- Keeps an encoder's body from turning while its shaft is fixed in the motor's shaft.
- Datum: encoder's front face z = 0 on the shaft axis, rear positive.
- Encoder: 56 mm in diameter; two M3 threads at (0, ±21) in that face; a 12 mm shaft collar in the middle.
- Casting: four M3 threads at (±39, ±10), on faces at z = 5.
- Screw heads of another piece end at z = -2.5. The room round the axis is 92 × 70 mm.
- The encoder's shaft runs out by some hundredths and moves along the axis with heat. The arm must yield to this, or the encoder's bearings wear.
- Against turning it must be stiff, for the servo loop.
- The encoder's angle must be adjustable by 3° either way.
- About 120 °C; 20,000 a year.

The arm must be stiff in one direction and soft in three, which suits thin sheet. I use 301 spring steel, 0.4 mm thick, pierced and bent on a multi-slide.

A plate of 50 by 43.6 mm lies in front of the encoder on 0.5 mm washers, which leave it free to flex. Two wings, 32 mm wide, crank 5.9 mm back to the casting's faces, and the cranks yield along X. For Y, each encoder screw sits in an eye on a strip 1.6 mm wide that spans a 30 mm window. I estimate 620 and 670 N/mm for the two, so 0.02 mm of run-out loads the encoder's bearings with about 13 N.

Against turning, the sheet works in its own plane at a long radius and stays stiff. Two screws a wing stop it rocking. Their slots allow 3.5° of trim either way. The 16 mm bore clears the shaft's collar.

The part in CadQuery (millimetres):

```python
"""Torque arm. A plate with two cranked wings, each kept from rocking by two screws. It holds the encoder against turning, and lets it follow the shaft:
the cranks give along X, the strips along Y, and both along the axis.
Here z = 0 is the plate's front face, 0.9 in front of the encoder's; HOUSING_Z, REAR_Z, COVER_Z, ENCODER_Z and ARM_Z count from the motor's flange face."""

from math import atan2, degrees
import cadquery as cq

FRONT_LEN = 32
STACK_LEN = 47
HOUSING_LEN = 72
REAR_LEN = 30
HOUSING_Z = FRONT_LEN + STACK_LEN
REAR_Z = HOUSING_Z + HOUSING_LEN
COVER_Z = REAR_Z + REAR_LEN
ENCODER_Z = 176
ARM_T, ARM_BEND_R, ARM_W, ARM_BORE = 0.4, 1.6, 32, 16
ARM_BRIDGE, ARM_SPAN, ARM_STRIP, ARM_EYE = 50, 30, 1.6, 7  # each of the encoder's screws has its eye on a narrow strip that spans a window
ARM_CRANK = 31
ARM_SCREW_AT = (39, 10)
ARM_TIP = 44
ARM_CIRCLE = 42
ARM_SLOT = 5
WASHER_T = 0.5  # two washers hold the arm's plate off the encoder, so that it can flex both ways
ARM_Z = ENCODER_Z - WASHER_T - ARM_T
ARM_RISE = COVER_Z - ARM_Z
CLEARANCE = {3: 3.4, 4: 4.5}


def angle_of(x, y):
    return degrees(atan2(y, x))


ENCODER_SCREWS = [(0, ARM_CIRCLE / 2), (0, -ARM_CIRCLE / 2)]
ARM_SCREWS = [(u * ARM_SCREW_AT[0], v * ARM_SCREW_AT[1]) for u in (1, -1) for v in (1, -1)]


def arm_plan(stretch, height):
    """The torque arm seen along the shaft; its flat blank has wings that are longer by stretch."""
    window = (ARM_CIRCLE - ARM_STRIP - ARM_W) / 2
    windows = (
        cq.Workplane("XY")
        .rarray(1, ARM_W + window, 1, 2)
        .rect(ARM_SPAN, window)
        .extrude(height)
        .edges("|Z")
        .fillet(1.5)
    )
    wings = cq.Workplane("XY").rect(2 * (ARM_TIP + stretch), ARM_W).extrude(height)
    eyes = cq.Workplane("XY").pushPoints(ENCODER_SCREWS).circle(ARM_EYE / 2).extrude(height)
    plan = (
        cq.Workplane("XY")
        .rect(ARM_BRIDGE, ARM_CIRCLE + ARM_STRIP)
        .extrude(height)
        .union(wings)
        .edges("|Z")
        .fillet(2)
        .cut(windows)
        .union(eyes)
        .edges("|Z")
        .filter(lambda e: ARM_EYE / 4 < abs(e.Center().x) < ARM_EYE / 2 - 0.01)
        .fillet(1)
        .cut(cq.Workplane("XY").circle(ARM_BORE / 2).extrude(height))
        .cut(cq.Workplane("XY").pushPoints(ENCODER_SCREWS).circle(CLEARANCE[3] / 2).extrude(height))
    )
    # the slots trim the encoder's zero by 3.5 degrees either way, once its taper is tight
    for x, y in ARM_SCREWS:
        plan = plan.cut(
            cq.Workplane("XY")
            .center(x + (stretch if x > 0 else -stretch), y)
            .slot2D(ARM_SLOT + CLEARANCE[3], CLEARANCE[3], angle_of(x, y) + 90)
            .extrude(height)
        )
    return plan


arm = (
    cq.Workplane("XZ")
    .polyline([(0, 0), (ARM_CRANK + ARM_T, 0), (ARM_CRANK + ARM_T, ARM_RISE), (ARM_TIP, ARM_RISE), (ARM_TIP, ARM_RISE + ARM_T),
               (ARM_CRANK, ARM_RISE + ARM_T), (ARM_CRANK, ARM_T), (0, ARM_T)])
    .close()
    .extrude(ARM_CIRCLE, both=True)
)
for x, z, r in ((ARM_T, 0, ARM_T), (0, ARM_T, 0), (ARM_T, ARM_RISE, 0), (0, ARM_RISE + ARM_T, ARM_T)):
    arm = arm.edges(cq.selectors.NearestToPointSelector((ARM_CRANK + x, 0, z))).fillet(ARM_BEND_R + r)
arm = arm.mirror("YZ", union=True).intersect(arm_plan(0, ARM_RISE + ARM_T))

result = arm
```
